We need the piece that joins a mower blade to its motor shaft, running both ways at 4,450 rpm. Take the upper face of the plastic driver disc as zero, z up along the shaft. The shaft is 10 mm across, ends at z 6 and has a 4 mm cross hole at z 11 for a hardened pin 16 mm long. The motor's face lies at z 19.6, and the blade shield below it has a 21 mm hole for the hub. The disc is 3 mm thick with a 10.2 mm hole, and its hexagon socket, 16.03 mm across flats, reaches up to z 13. Under it lies the blade, 1.9 mm thick and about 125 g, with a ground bore of 10 mm that is then thinly coated. A hand-turned M8 nut clamps from below, with its thread between z -7.9 and -14.7. Motor torque peaks at 0.3 N m, and the blade must run true. Wet grass all season; 20,000 a year.

The disc's socket wants a hexagon, so I start from bar of 15.875 mm across flats and leave the flats as they are. Everything else but the cross hole is round and concentric, which makes this a turned part. Free-cutting steel 11SMnPb30 keeps the cycle short, and zinc plating protects it from wet grass.

The shaft enters 13 mm deep, and the cross pin carries the torque: 0.3 N m over 10 mm is 30 N on each side. Once the disc is on, its socket covers the pin's ends, so the pin can't work out. But the 16 mm pin is too long: ISO 8734 lets it measure up to 16.5 mm, and the socket, drafted from 16.03 mm at its foot, is only 16.3 mm wide at its mouth, so a long pin keeps the disc off. I've therefore asked the designer who specifies the pin for one of 4 x 14 mm, pressed in centrally: at 14.5 mm it stays within the flats, and at 13.5 mm it still reaches 1.75 mm into the hub on each side of the shaft.

Below the shoulder a pilot of 9.94 mm centres the blade. That leaves room for the coating, and at most 0.03 mm of offset, which at 466 rad/s gives 0.125 x 0.00003 x 466² = 0.8 N. The pilot is 4.6 mm long, 0.3 mm less than disc and blade together, so the nut always clamps the blade. A relief groove of 6.2 mm leads to the M8 stud.

The part in build123d (millimetres):

```python
"""Blade hub. From hexagon bar: bored for the motor's shaft and cross-pinned to it, with a pilot for the blade and an M8 stud. Origin on the shoulder."""

import math
from build123d import *

def polar(r, angle, x=0.0, y=0.0):
    return x + r * math.cos(math.radians(angle)), y + r * math.sin(math.radians(angle))


BLADE_T = 1.9
DISC_T = 3
HUB_AF = 15.875
HUB_L = 19
HUB_BORE = 13
HUB_STUD = 16
HUB_PIN_Z = 11
HUB_PIN = (4, 14)  # its ends stay within the flats, clear of the driver disc's socket
SPINDLE_D = 10
STUD_D = 8
RELIEF_D = 6.2
RELIEF_W = 2.5
BLADE_BORE = 10
HUB_PILOT = (BLADE_BORE - 0.06, DISC_T + BLADE_T - 0.3)  # it leaves room for the coat in the blade's bore, and centres the blade within 0.03


def turned(profile, x=0.0, y=0.0):
    """The body of revolution of (r, z) points about an upright axis; a third number is that corner's radius."""
    face = Face(Wire.make_polygon([(x + r, y, z) for r, z, *_ in profile]))
    for r, z, radius in (point for point in profile if len(point) > 2):
        face = face.fillet_2d(radius, face.vertices().sort_by_distance((x + r, y, z))[:1])
    return Solid.revolve(face, 360, Axis((x, y, 0), (0, 0, 1)))


def hexagon(flats, root, tip, lean=0.0):
    ring = lambda z, across: Wire.make_polygon([(*polar(across / math.sqrt(3), 30 + 60 * k), z) for k in range(6)])
    return Solid.make_loft([ring(root, flats + 2 * lean * abs(tip - root)), ring(tip, flats)], ruled=True)


r, stud, tip, (pilot_d, pilot_l) = SPINDLE_D / 2, STUD_D / 2, HUB_L - HUB_BORE - 1, HUB_PILOT
with BuildPart() as hub:
    add(hexagon(HUB_AF, 0, HUB_L))
    add(turned([(0, 0), (pilot_d / 2, 0), (pilot_d / 2, 0.3 - pilot_l), (pilot_d / 2 - 0.3, -pilot_l), (RELIEF_D / 2, -pilot_l), (RELIEF_D / 2, -pilot_l - RELIEF_W), (stud, -pilot_l - RELIEF_W),
                (stud, 1 - HUB_STUD), (stud - 1, -HUB_STUD), (0, -HUB_STUD)]))
    add([turned([(0, tip - 2.95), (r - 0.1, tip), (r - 0.1, tip + 0.6), (r, tip + 0.6), (r, HUB_L - 0.5), (r + 0.5, HUB_L), (0, HUB_L)]),
         Solid.make_cylinder(HUB_PIN[0] / 2, 20, Plane((-10, 0, HUB_PIN_Z), z_dir=(1, 0, 0)))], mode=Mode.SUBTRACT)

result = hub.part
```
